- Job: set the height of one leg of a roller stand and pass its load to a foot that stays still on the floor.
- Datum: the top face of the foot, 18 mm above the floor.
- Foot: 2.66 mm thick at the top, with a 13.5 mm hole and a 90 degree countersink 15.5 mm across. It must tilt at least 3 degrees and stay on when the leg is lifted.
- Leg: a fixed M16 × 1.5 nut with 13 mm of thread.
- Lock nut: M16 × 1.5, 8 mm high, on the same thread below the fixed nut.
- Travel: at least 70 mm with the fixed nut fully engaged, in steps finer than 0.5 mm, by spanner.
- Load: 2.4 kN in compression.
- Coolant and chips. 12,000 a year.

One piece has to be screw, spanner grip and ball joint. At 12,000 a year it is cold headed from C10C wire, its thread and groove rolled, then zinc plated.

- The threaded shank is 100 mm long. Less 13 mm for the fixed nut and 8 mm for the lock nut, that leaves 79 mm of travel, slightly less with the end chamfer. A sixth of a turn moves 0.25 mm.
- The hexagon is 17 mm across flats, barely more than the thread, so little metal has to be upset. It ends 20 mm above the foot.
- The hexagon's lower end is a ball of 10 mm radius. It meets the countersink on a ring 14 mm across, carries the load there and lets the foot tilt.
- A 12 mm spigot, 7 mm long, passes through the foot and ends 11 mm above the floor. Its circlip groove starts 1 mm below the plate, which leaves play for the tilt.

CAD program (CadQuery, mm):

```python
"""Levelling screw. z = 0 is level with the top of the foot."""

import math
import cadquery as cq

SHEET = 2.66  # thickness of the foot's plate, 12 gauge
GROOVE_W = 1.1
SCREW_D = 16
SCREW_L = 100
SCREW_TIP = 1
HEX_AF, HEX_H = 17, 20
BALL_R = 10
FOOT_SEAT = 15.5
SPIGOT_D, SPIGOT_L, SPIGOT_GROOVE = 12, 7, 11.5  # DIN 471
FOOT_PLAY = 1
BALL_Z, SPIGOT_GROOVE_Z = BALL_R * math.sqrt(2) - FOOT_SEAT / 2, -SHEET - FOOT_PLAY  # from the top of the foot

HEX_D = 2 * HEX_AF / math.sqrt(3)  # over the corners
HEX_TOP_R = HEX_D / 2 - HEX_AF / 12  # inside the chamfer of the corners

# ball below, 45 degree chamfer above
envelope = (
    cq.Workplane("XZ")
    .moveTo(0, BALL_Z - BALL_R)
    .threePointArc(
        (BALL_R * math.sqrt(0.5), BALL_Z - BALL_R * math.sqrt(0.5)),
        (BALL_R, BALL_Z),
    )
    .lineTo(BALL_R, HEX_H - (BALL_R - HEX_TOP_R))
    .lineTo(HEX_TOP_R, HEX_H)
    .lineTo(0, HEX_H)
    .close()
    .revolve(360, (0, 0), (0, 1))
)

head = (
    cq.Workplane("XY", origin=(0, 0, -HEX_H))
    .polygon(6, HEX_D)
    .extrude(2 * HEX_H)
    .intersect(envelope)
)

shank = (
    cq.Workplane("XY", origin=(0, 0, BALL_Z))
    .circle(SCREW_D / 2)
    .extrude(HEX_H + SCREW_L - BALL_Z)
    .faces(">Z")
    .chamfer(SCREW_TIP)
)

spigot = (
    cq.Workplane("XY")
    .circle(SPIGOT_D / 2)
    .extrude(-SPIGOT_L)
    .faces("<Z")
    .chamfer(SCREW_TIP / 2)
)

groove = (
    cq.Workplane("XY", origin=(0, 0, SPIGOT_GROOVE_Z))
    .circle(SCREW_D / 2)
    .circle(SPIGOT_GROOVE / 2)
    .extrude(-GROOVE_W)
)

screw = head.union(shank).union(spigot).cut(groove)

result = screw
```
